A toy's battery may be reached only with a tool, and the screws must stay with the door. This door closes the underside of a small quadcopter. Sizes in mm from the craft's centre, z up.

- Opening: 18.2 x 40.2, crossed by 8.2 x 60.2 lengthwise (y).
- The outside continues the shell's skin: lowest face z -12.8, round-ended plan 72 x 27, bottom edge rounded at 9.
- Seats at z -10.2, at (0, ±26.5), with pilot holes for 1.7 x 6 tapping screws: head 3 x 1.1, neck 1.1 across and 2.4 long.
- An 8 g cell lies above, underside at z -10.45, on a foam pad 8 x 24 that is stuck to the door's middle.
- Air must pass between bay and outside.
- Indoor use, falls of 1 m.

The door is cut from the same rounded skin as the shell around it, 0.85 mm thick, so the outside runs through without a step. Injection-moulded PA6 takes the screws' clamping and knocks from the cell.

- The plan is 0.2 mm smaller than the opening on every side.
- Each ear has a round boss up to the seat, with a 3.4 mm well for the 3 mm head. The head lies about 0.6 mm below the skin.
- The well's floor has a 1.3 mm hole. The 1.7 mm thread is driven through it once; after that the 1.1 mm neck turns freely and the thread keeps the screw in the door.
- Six slots of 6 x 1.2 mm let air through. They start 12.5 mm from the middle, just beyond the pad's ends at 12 mm.

CAD program (CadQuery, mm):

```python
"""Battery door."""

import cadquery as cq

DRAFT = 0.7
WALL = 0.85  # skin, and the sides and floors of the screw wells
PLAY = 0.1
BODY_L = 72
BODY_W = 27
BAND_LOW = 0.3
BELLY_LOW = -12.8
BELLY_R = 9
DOOR_SCREWS = [(0, -26.5), (0, 26.5)]
DOOR_HOLE = 1.3  # under the thread, which is driven through it once and then stays behind it
DOOR_WELL = 3.4
DOOR = (18, 40)
DOOR_EAR = (8, 60)
DOOR_SEAT = -10.2
DOOR_VENTS = [(x, y) for x in (-3, 0, 3) for y in (-15.5, 15.5)]
DOOR_VENT = (6, 1.2)


def up(z):
    return cq.Workplane("XY", origin=(0, 0, z))


def down(z):
    """A plane that looks down, with y as it is and x reversed."""
    return cq.Workplane(cq.Plane((0, 0, z), (-1, 0, 0), (0, 0, -1)))


def screw_well(lead=0.1):
    """The well for a screw's head and the bore above it, with a lead-in at the bore's mouth."""
    floor = DOOR_SEAT - WALL
    return (
        cq.Workplane("XZ")
        .polyline(
            [
                (0, BELLY_LOW),
                (DOOR_WELL / 2, BELLY_LOW),
                (DOOR_WELL / 2, floor),
                (DOOR_HOLE / 2 + lead, floor),
                (DOOR_HOLE / 2, floor + lead),
                (DOOR_HOLE / 2, DOOR_SEAT),
                (0, DOOR_SEAT),
            ]
        )
        .close()
        .revolve(360, (0, 0, 0), (0, 1, 0))
    )


def tub(inset=0):
    """The shell's rounded body, so far inside its skin."""
    return (
        down(BAND_LOW)
        .slot2D(BODY_L - 2 * inset, BODY_W - 2 * inset, 90)
        .extrude(BAND_LOW - BELLY_LOW - inset, taper=DRAFT)
        .faces("<Z")
        .edges()
        .fillet(BELLY_R - inset)
    )


def door_block(more=0):
    height = DOOR_SEAT - BELLY_LOW
    ear = up(BELLY_LOW).rect(DOOR_EAR[0] + 2 * more, DOOR_EAR[1] + 2 * more).extrude(height)
    return (
        up(BELLY_LOW)
        .rect(DOOR[0] + 2 * more, DOOR[1] + 2 * more)
        .extrude(height)
        .union(ear)
        .edges("|Z")
        .fillet(1)
    )


door = tub().cut(tub(WALL)).intersect(door_block(-PLAY))

post_low = BELLY_LOW + WALL / 2
posts = (
    up(post_low)
    .pushPoints(DOOR_SCREWS)
    .circle(DOOR_WELL / 2 + WALL)
    .extrude(DOOR_SEAT - post_low)
)
door = door.union(posts)
for x, y in DOOR_SCREWS:
    door = door.cut(screw_well().translate((x, y, 0)))

vents = up(BELLY_LOW).pushPoints(DOOR_VENTS).slot2D(DOOR_VENT[0], DOOR_VENT[1], 90).extrude(WALL)
door = door.cut(vents)

result = door
```
